In a pipetting head, one beam must hold fourteen syringe barrels in line while disposable tips are pressed onto them with 10 N each from below. With the middle of the barrel row as datum and x forward, the barrels stand 23 mm apart along x 0, with 9.94 mm shanks under 13 mm shoulders; four 6 mm push rods slide past them in bushes of 10 mm outside diameter and 16 mm length, at x -20 and x 9, y ±92. The beam is carried by a vertical plate whose front face is at x -28, with M4 screws at y ±46 and ±115 and 4 mm pins at y ±69. The chamber is 363 mm wide, is wiped with 70% ethanol, and 300 heads are built a year.

All the vertical bores share one face, so a bar milled from aluminium 6061-T6 gets its barrel and bush bores in one set-up, which keeps the lanes in line. It is anodised against the ethanol.

The bar is 46 x 324 x 16 mm. Its 16 mm height matches the bushes and gives each barrel a bonded area of π x 10 x 16 = 503 mm²; 10 N loads that with only 0.02 MPa. Barrels and bushes use the same reamed 10 mm bore, so one tool finishes all eighteen.

The tips push up with 140 N at 28 mm from the supporting plate, a moment of 3.9 N m at most. Four M4 threads, 10 mm deep in the rear face, carry it. They and the two pin holes lie midway between barrels, where most metal is left. The pin holes are 4.02 mm, a sliding fit. That leaves 0.01 to 0.02 mm of play, less than two separate set-ups surely hold over the 138 mm between the pins, so these holes are drilled together with the plate's, once the bar is set square on it. The thinnest wall, 3 mm, is behind the rear bushes.

CAD program (build123d, mm):

```python
"""Lower bar. z is up, from the barrels' lower ends."""

from build123d import *

X = Vector(1, 0, 0)
CUT = Mode.SUBTRACT
UP = (Align.CENTER, Align.CENTER, Align.MIN)
PITCH = {3: 0.5, 4: 0.7, 5: 0.8, 6: 1, 8: 1, 10: 1}  # M8 and M10 are fine
DOWEL = (4, 16)
DOWEL_SLIP = 4.02
LANE = 23
LANES = 14
LANE_Y = [(k - (LANES - 1) / 2) * LANE for k in range(LANES)]
BAR_X = (-28, 18)
BAR_HALF = 162
LOWER_Z = (33, 49)
UPPER_Z = (92, 104)
SHANK_D = 10
SPIKE_X = -20
EJECTOR_X = 9
ROD_Y = 4 * LANE


def facing(normal, points):
    return [Location(Plane(p, z_dir=normal)) for p in points]


def grid(place, xs, ys, z=0):
    return [place * Pos(x, y, z) for x in xs for y in ys]


def both(v):
    return -v, v


def lifted(places, z):
    return [p * Pos(0, 0, z) for p in places]


BAR_PINS = [facing(-X, [(BAR_X[0], y, sum(z) / 2) for y in both(3 * LANE)]) for z in (LOWER_Z, UPPER_Z)]
BAR_BOLTS = [facing(-X, [(BAR_X[0], y, sum(z) / 2) for y in both(2 * LANE) + both(5 * LANE)]) for z in (LOWER_Z, UPPER_Z)]
PIERCER_RODS = grid(Pos(), [SPIKE_X], both(ROD_Y))
EJECTOR_RODS = grid(Pos(), [EJECTOR_X], both(ROD_Y))
BARRELS = grid(Pos(), [0], LANE_Y)


def block(xs, ys, zs, mode=Mode.ADD):
    with Locations((min(xs), min(ys), min(zs))):
        Box(*(abs(b - a) for a, b in (xs, ys, zs)), align=Align.MIN, mode=mode)


def rounds(places, d, z0, z1, mode=Mode.ADD):
    with Locations(*lifted(places, min(z0, z1))):
        Cylinder(d / 2, abs(z1 - z0), align=UP, mode=mode)


def bore(places, d, z0, z1):
    rounds(places, d, z0, z1, CUT)


def tapped(places, d, depth):
    """Blind threads; the drill goes on past them."""
    bore(places, d, 0, -depth)
    bore(places, d - PITCH[d], 0, -depth - 3 * PITCH[d])


def dowelled(places):
    bore(places, DOWEL_SLIP, 0, -DOWEL[1] / 2 - 2)


with BuildPart() as bar:
    block(BAR_X, both(BAR_HALF), LOWER_Z)
    bore(BARRELS, SHANK_D, *LOWER_Z)
    bore(PIERCER_RODS + EJECTOR_RODS, 10, *LOWER_Z)
    tapped(BAR_BOLTS[0], 4, 10)
    dowelled(BAR_PINS[0])

result = bar.part
```
